Two links close the jaws of an underwater grabber, and this part pulls both of them. They are 3 mm thick, with round ends 6.4 mm wide, and hang on 3 mm pins that grip 11.2 mm, 3.5 mm to each side of the axis; that pin line is the datum. The part slides 9 mm in a plastic bush of 10.02 mm bore and 15 mm length, whose front face is 7.8 mm behind the pins when shut and 16.8 mm when open. It should fill the bush throughout. From behind comes a 6 mm push rod ending in an M5 thread 6.3 mm long, with up to 920 N; its shoulder stands 26.5 mm behind the pins. A knock on one open jaw adds 540 N sideways at the pins. The fork around it is 18 mm wide. As the jaws swing, their inner ends come within 7.2 mm of the axis, 3.8 mm ahead of the pins. Salt water, 2,000 a year.

The side load is what sizes this part. With the jaws open, 540 N acts 16.8 mm ahead of the bush, and a solid 9.97 mm shank then sees 540·16.8/97 = 93 MPa. That suits 6061-T6, turned, with the head's flats and slot milled, and anodised against the salt.

The shank's rear end is 34.5 mm behind the pins, so it still fills the bush at full stroke. The rod's hole is 15.5 mm deep and ends behind the most bent section. Its first 8 mm fit the 6 mm rod and keep it in line; the M5 thread beyond takes the pull. Half turns on that thread set where the jaws shut.

The head is 14 × 11 mm and 9.5 mm long, clear of the fork by 2 mm on each side, but of the jaws by only about 0.2 mm. One slot, 3.2 mm wide and 7.3 mm deep, takes both links, so each pin is held on both sides.

The part in CadQuery (millimetres):

```python
"""Crosshead. z = 0 is the shank's rear end, and +z points ahead to the jaws; the pin line, the brief's datum, lies at z = 34.5."""

import cadquery as cq

CLAW_D = 37
GUIDE_D = 10
JAW_T = 11
LINK_T = 3
LINK_PIN_D = 3
LINK_SLOT = LINK_T + 0.2
CROSS_X, CROSS_BLOCK, CROSS_L, CROSS_PIN, CROSS_FORK = 3.5, (14, JAW_T, 9.5), 38.3, 34.5, 7.3  # its shank fills the bush over the whole stroke, and takes the side load of one jaw
CROSS_SEAT, CROSS_THREAD = 8, 7.5  # the rod's end is piloted that deep, ahead of which half turns on its thread set the shut jaws
PUSH_D = 6


def cross_block():
    return (
        cq.Workplane("XY", origin=(0, 0, CROSS_L - CROSS_BLOCK[2]))
        .rect(*CROSS_BLOCK[:2])
        .extrude(CROSS_BLOCK[2])
        .edges("|Z")
        .fillet(1.5)
    )


shank = (
    cq.Workplane("XY")
    .circle((GUIDE_D - 0.03) / 2)
    .extrude(CROSS_L - CROSS_BLOCK[2])
    .faces("<Z")
    .chamfer(0.5)
)
fork = cq.Workplane("XY", origin=(0, 0, CROSS_L - CROSS_FORK)).box(
    CLAW_D, LINK_SLOT, CROSS_FORK, centered=(True, True, False)
)
pins = (
    cq.Workplane("XZ")
    .pushPoints([(-CROSS_X, CROSS_PIN), (CROSS_X, CROSS_PIN)])
    .circle(LINK_PIN_D / 2)
    .extrude(JAW_T, both=True)
)

crosshead = (
    shank.union(cross_block())
    .cut(fork)
    .cut(pins)
    .faces("<Z")
    .workplane(origin=(0, 0, 0))
    .cboreHole(5, PUSH_D, CROSS_SEAT, CROSS_SEAT + CROSS_THREAD)  # M5
    .faces("<Z")
    .edges(cq.selectors.RadiusNthSelector(0))
    .chamfer(0.4)
)

result = crosshead
```
